This is the visible front half of an indoor robot's column, from 338 to 992 mm above the floor, and it meets a rear half of the same outline at an upright seam, where the half width is 95 mm at the foot, 82 mm at 660 mm and 97 mm near the top. Given as distance from the middle and height above the floor, in mm, it sits on blocks with M3 threads at ±55 and 449, 499, 747 and 797, their seats 46 mm ahead of the seam; it carries a camera pod by screws at ±68 and 881 and a loudspeaker pad at ±52 and 541 and 621, each with a cable behind its middle. A 92 x 36 mm screen bracket passes through at 752, sound and warm air must escape near the top, and a hand may push with 30 N; 150 a year.

A waisted cover 654 mm tall, 150 times a year, suits vacuum forming: the tool is cheap, and since both halves have the same outline, one tool can form both. ABS takes paint and a wall of 2.3 mm after forming.

The shape follows from the process. The sides have 3 degrees of draft, and the front corners a 22 mm radius so that the sheet doesn't thin out there. The broad face is crowned to a 1,000 mm radius, which stiffens it against a hand.

Openings are routed afterwards. The one for the screen's bracket is 98 x 40 mm, so 3 mm clear at the sides and 2 mm above and below. Two rows of 4 mm holes at 970 and 978 mm let out sound and air. The edge is routed 0.5 mm short of the seam. At the screws the shell's inner face lies 46.2 mm ahead of the seam and the blocks' seats 46.0 mm, so tight screws draw the edge back by 0.2 mm. A trim of only 0.2 mm would be used up by that, and the halves could press on each other. The rear half's designer is asked to trim that half by 0.5 mm too, which leaves 0.6 mm between them once the screws are tight.

CAD program (CadQuery, mm):

```python
"""Front shell. x runs from the middle and z from the floor; the seam lies at y = 91, and the front looks toward +y."""

import math
import cadquery as cq

CLEARANCE = {3: 3.4, 4: 4.5, 5: 5.5, 6: 6.6, 8: 9}  # ISO 273 medium
WALL = 3
DRAFT = 3
SLOPE = math.tan(math.radians(DRAFT))
COLUMN_ROWS = [(310, 95), (380, 96), (450, 95), (520, 90), (590, 84), (660, 82), (730, 86), (800, 92), (870, 96), (940, 97), (1010, 96)]
COLUMN_Y, COLUMN_D, COLUMN_CROWN, COLUMN_R, COLUMN_WALL, SEAM = 91, 100, 1000, 22, 2.3, 0.2
SEAM_TRIM = 0.5  # tight screws draw the edge back by 0.2
COLUMN_LOW = 338
COLUMN_TOP = 992
STRIP_PITCH = 50
STRIP_X = 55
POD_Z = 881
PAD_Z = 581
FRONT_BLOCK_Z = (474, 772)
CARRIER_SCREWS = (52, 40)
POD_SCREW_X = 68
GRILLE_Z = (970, 978)
HINGE_Z = 752
NECK_X = 46
NECK_R = 18


def four(x, y, about=(0, 0)):
    return [(about[0] + i * x, about[1] + j * y) for j in (1, -1) for i in (1, -1)]


def column_plan(half, inset, past=0):
    """The front half of the column's section, from the seam."""
    return (
        cq.Sketch()
        .push([(0, COLUMN_D / 2 - past)])
        .trapezoid(2 * (half - inset + past * SLOPE), COLUMN_D, 90 - DRAFT)
        .push([(0, COLUMN_D / 2 - COLUMN_CROWN)])
        .circle(COLUMN_CROWN - inset, mode="i")
        .reset()
        .vertices(">Y")
        .fillet(COLUMN_R - inset)
        .reset()
    )


def column_body(inset, past=0):
    """The front half of the waisted column as a solid."""
    plans = [column_plan(half, inset, past).moved(cq.Location((0, 0, z))) for z, half in COLUMN_ROWS]
    return cq.Workplane("XY", origin=(0, COLUMN_Y, 0)).placeSketch(*plans).loft()


def column_holes(d, points):
    """Drills square to the column's broad face at (x, z), from just outside it to the depth of the wall."""
    drills = []
    for x, z in points:
        outward = cq.Vector(x, math.sqrt(COLUMN_CROWN**2 - x**2), 0).normalized()
        centre = cq.Vector(0, COLUMN_Y + COLUMN_D / 2 - COLUMN_CROWN, z)
        drills.append(cq.Solid.makeCylinder(d / 2, WALL + 0.3, centre + outward * (COLUMN_CROWN - WALL), outward))
    return cq.Compound.makeCompound(drills)


FRONT_SCREWS = [(x, z + way * STRIP_PITCH / 2) for x in (STRIP_X, -STRIP_X) for z in FRONT_BLOCK_Z for way in (1, -1)]
POD_SEATS = [(POD_SCREW_X, POD_Z), (-POD_SCREW_X, POD_Z)]
CARRIER_SEATS = four(*CARRIER_SCREWS, (0, PAD_Z))
GRILLE = [(x, z) for x in range(-40, 41, 8) for z in GRILLE_Z]  # grille for sound and air

neck_opening = (
    cq.Workplane("XY", origin=(0, COLUMN_Y + COLUMN_D / 2, HINGE_Z))
    .box(2 * NECK_X + 6, 20, 2 * NECK_R + 4)
    .edges("|Y")
    .fillet(4)
)

column_span = cq.Workplane("XY", origin=(0, COLUMN_Y, COLUMN_LOW + SEAM)).box(
    3 * COLUMN_D, 3 * COLUMN_D, COLUMN_TOP - COLUMN_LOW - 2 * SEAM, centered=(True, True, False)
)

shell = (
    column_body(0, -SEAM_TRIM)
    .cut(column_body(COLUMN_WALL, 5))
    .intersect(column_span)
    .cut(neck_opening)
    .cut(column_holes(CLEARANCE[3], FRONT_SCREWS + POD_SEATS + CARRIER_SEATS))
    .cut(column_holes(12, [(0, POD_Z), (0, PAD_Z)]))
    .cut(column_holes(4, GRILLE))
)

result = shell
```
